The housing joins a servo motor's front and rear, holds its stator and sheds about 180 W. Positions run rearward from the mounting face.

- Flange: back face at 12, 91.93 mm spigot to 20 with an O-ring at 16. Four M4 screws at ±45 across, ±27.5 up, reach 24.4.
- Stator: steel stack 92.14 mm across, 47 to 111, entering from the front. Coil ends, 90 across, reach 127.1 in poured resin, which runs on to 132.1 against the housing's wall at both sides and below.
- Brake: 76 across, 128 to 168.
- Rear shield: 93.93 across, front face at 168. Four M4 screws on an 85.6 circle at 45° reach 161.
- Cover: bears at 199.5. Its M4 screws, in the flange's pattern, reach 188.
- M8 mounting screws with 13 mm heads go in behind the flange, on the diagonals of a 115 circle.

The stator must not turn under 13.7 N m at 110 °C. Stay within 115 square. IP40; 5,000 a year.

One section can serve from 12 to 199.5, so I extrude 6063-T6, saw it and bore it from both ends.

Flutes on the diagonals leave 8.5 from each mounting screw's axis, enough for a 13 mm head, and 3.0 of wall over the stack. The crowned sides between them hold the M4 threads, 14 deep at both ends.

The stack shrinks into a 92 bore, against a 0.7 shoulder at 111. Heating by 150 K opens the bore by 0.32, so the stack drops in. At 110 °C unequal growth takes 0.095 of the 0.14 fit. A bore 0.035 over size still keeps 0.01, which is thin, so resin backs it up.

Four inner ribs, 8 wide, remain from 127.1 to 168. They take the shield's screws, give the resin something to key into, and clear the brake by 0.8. Behind them a 94 bore centres the shield.

CAD program (build123d, mm):

```python
"""Housing."""

from functools import cache
from math import cos, radians, sin, tan
from build123d import *

PITCH = {2.5: 0.45, 3: 0.5, 4: 0.7, 5: 0.8, 6: 1}
TAP_DRILL = {d: d - pitch for d, pitch in PITCH.items()}
DRILL_POINT, DRILL_OVERRUN = 140, 3  # degrees; pitches past a blind thread
LEAD_IN = 0.5
FLANGE_T = 12
TIE_X = 45
TIE_Y = 27.5
TIES = [(x, y) for x in (TIE_X, -TIE_X) for y in (TIE_Y, -TIE_Y)]
FRAME, HOUSING_END = 104, 199.5
RIDGE_ACROSS, RIDGE_OUT, RIDGE_R = 31, 48.5, 1
FLUTE_CORNER, FLUTE_R = 33, 9
STATOR_D, EXTRUDED_BORE, WINDING_BORE, SHIELD_D = 92, 90, 90.6, 94
SHIELD_CIRCLE, SHIELD_RIB_W = 85.6, 8
TIE_THREAD, SHIELD_THREAD = 14, 8.2
SHEETS = 128
SHEET_T = 0.5
STACK_Z = 47
STACK = SHEETS * SHEET_T
STACK_END = STACK_Z + STACK
COLLAR_H = 12
BOARD_T = 1.6
BOARD_Z = STACK_END + COLLAR_H
RESIN_COVER = 2.5
WINDING_END = BOARD_Z + BOARD_T + RESIN_COVER
SHIELD_Z = 168


def polar(radius, angle):
    return radius * cos(radians(angle)), radius * sin(radians(angle))


def lean(height, angle):
    return height * tan(radians(angle))


SHIELD_SCREWS = [polar(SHIELD_CIRCLE / 2, 45 + 90 * k) for k in range(4)]


def half_section(*points):
    """Points (radius, z), as a sketch to revolve about Z."""
    with BuildSketch(Plane.XZ) as section:
        with BuildLine():
            Polyline(*points, close=True)
        make_face()
    return section.sketch


def drill_depth(d, thread):
    return thread + DRILL_OVERRUN * PITCH[d]


def tapped_hole(d, thread):
    """A blind tapped hole, from z = 0 downward."""
    core, deep = TAP_DRILL[d] / 2, drill_depth(d, thread)
    with BuildPart() as hole:
        revolve(half_section((0, 0), (d / 2, 0), (d / 2, -thread), (core, -thread), (core, -deep),
                             (0, -deep - lean(core, 90 - DRILL_POINT / 2))), Axis.Z)
    return hole.part


def front_plane(z):
    """A plane across the shaft that faces the shaft's tip."""
    return Plane((0, 0, z), x_dir=(1, 0, 0), z_dir=(0, 0, -1))


@cache
def body_outline():
    with BuildSketch() as outline:
        with BuildLine():
            for quarter in range(4):
                ridge, crest, next_ridge, flute, last = (Vector(p).rotate(Axis.Z, 90 * quarter) for p in (
                    (RIDGE_OUT, -RIDGE_ACROSS), (FRAME / 2, 0), (RIDGE_OUT, RIDGE_ACROSS),
                    (FLUTE_CORNER, FLUTE_CORNER), (RIDGE_ACROSS, RIDGE_OUT)))
                ThreePointArc(ridge, crest, next_ridge)
                Polyline(next_ridge, flute, last)
        make_face()
        ridges = [v for v in outline.vertices() if Vector(v).length > FRAME / 2]
        fillet(ridges, RIDGE_R)
        fillet(outline.vertices().sort_by_distance((0, 0, 0))[:4], FLUTE_R)
    return outline.sketch


def housing_profile():
    """The extrusion: four inner ribs key the stator's resin and take the rear shield's screws."""
    with BuildSketch() as bore:
        Circle(EXTRUDED_BORE / 2)
        with PolarLocations(SHIELD_CIRCLE / 2 + SHIELD_RIB_W / 2, 4, 45):
            SlotCenterToCenter(SHIELD_RIB_W, SHIELD_RIB_W, mode=Mode.SUBTRACT)
        fillet([v for v in bore.vertices() if Vector(v).length > EXTRUDED_BORE / 2 - 0.01 and abs(v.Y) > 1], 1.5)
    with BuildSketch() as profile:
        add(body_outline())
        add(bore.sketch, mode=Mode.SUBTRACT)
    return profile.sketch


seat, winding, shield, c = STATOR_D / 2, WINDING_BORE / 2, SHIELD_D / 2, LEAD_IN
with BuildPart() as housing:
    extrude(Pos(Z=FLANGE_T) * housing_profile(), HOUSING_END - FLANGE_T)
    revolve(half_section((0, FLANGE_T), (seat + c, FLANGE_T), (seat, FLANGE_T + 3 * c), (seat, STACK_END),
                         (winding, STACK_END), (winding, WINDING_END), (0, WINDING_END)), Axis.Z, mode=Mode.SUBTRACT)
    revolve(half_section((0, SHIELD_Z), (shield, SHIELD_Z), (shield, HOUSING_END - 2 * c), (shield + 0.3, HOUSING_END),
                         (0, HOUSING_END)), Axis.Z, mode=Mode.SUBTRACT)
    with Locations(front_plane(FLANGE_T), Plane.XY.offset(HOUSING_END)), Locations(*TIES):
        add(tapped_hole(4, TIE_THREAD), mode=Mode.SUBTRACT)
    with Locations(Plane.XY.offset(SHIELD_Z)), Locations(*SHIELD_SCREWS):
        add(tapped_hole(4, SHIELD_THREAD), mode=Mode.SUBTRACT)

result = housing.part
```
